- Carries the racking drive of a circuit breaker from a central pinion to a gear at each side, so that both rails move together and the breaker doesn't skew.
- Datum: x from the cradle's middle.
- Bearings, all 16 bore: the side plates at x ±162 to ±165, and a block 12 wide centred at x -15.
- Pinion: bore 16, x -8 to 20, held by a 5 mm cross pin at x 14. A rack pushes its teeth with about 1.95 kN at 13.5 mm radius, centred at x 0.
- Side gears: bore 16, x ±143.5 to ±161.8, 5 mm cross pins at x ±156.5, parallel to the first. Their 24 teeth turn 80-tooth cams, which push the rails at 67.5 mm radius.
- One side may have to take the whole 26 N m.
- All hubs are pushed on from the ends.
- 212° of slow turning by hand; greased, indoors. 3,000 a year.

Hubs that come on from both ends rule out shoulders, so the shaft is one diameter throughout and the cross pins locate the gears. It is sawn from C45 bright bar, 331 long, and stands 0.5 proud of each side plate. It is centreless ground to 15.92, and 0.01 of zinc all round brings it to 15.94, which gives 0.06 mm of play in every bore. Three 5 mm holes are drilled across it, and it is zinc plated.

The weakest section is the pinion's pin hole. The rack's push acts 15 from the block's centre, so the right side plate takes at most 1950 x 15/178.5 = 164 N. At the hole, 149.5 away, that bends the shaft with 24 N m. On the 186 mm³ left there this is about 130 MPa, with the torque 150; C45 bears that.

Twist decides whether the breaker skews. With all 26 N m going to the farther gear, 170 mm away, the shaft winds up 0.5°. Geared down 24:80 that is 0.15° at the cam, or 0.2 mm at the rail.

The part in FreeCAD (millimetres):

```python
"""Cross shaft."""

import FreeCAD as App
import Part
from FreeCAD import Vector

SIDE_X = 165
RACK_W = 16
CROSS_D = 16
GEAR_PIN_D = 5
GEAR_PIN_X = 156.5
PINION_PIN_X = RACK_W / 2 + 6

# A turned body, chamfered at both ends
cross_shaft = Part.makeCylinder(
    (CROSS_D - 0.06) / 2, 2 * SIDE_X + 1, Vector(-SIDE_X - 0.5, 0, 0), Vector(1, 0, 0)
)
ends = [e for e in cross_shaft.Edges if isinstance(e.Curve, Part.Circle)]
cross_shaft = cross_shaft.makeChamfer(0.5, ends)

# Pin holes across the shaft
pins = [
    Part.makeCylinder(GEAR_PIN_D / 2, 16, Vector(x, -8, 0), Vector(0, 1, 0))
    for x in (-GEAR_PIN_X, PINION_PIN_X, GEAR_PIN_X)
]
cross_shaft = cross_shaft.cut(pins)

result = cross_shaft
Part.show(result)
```
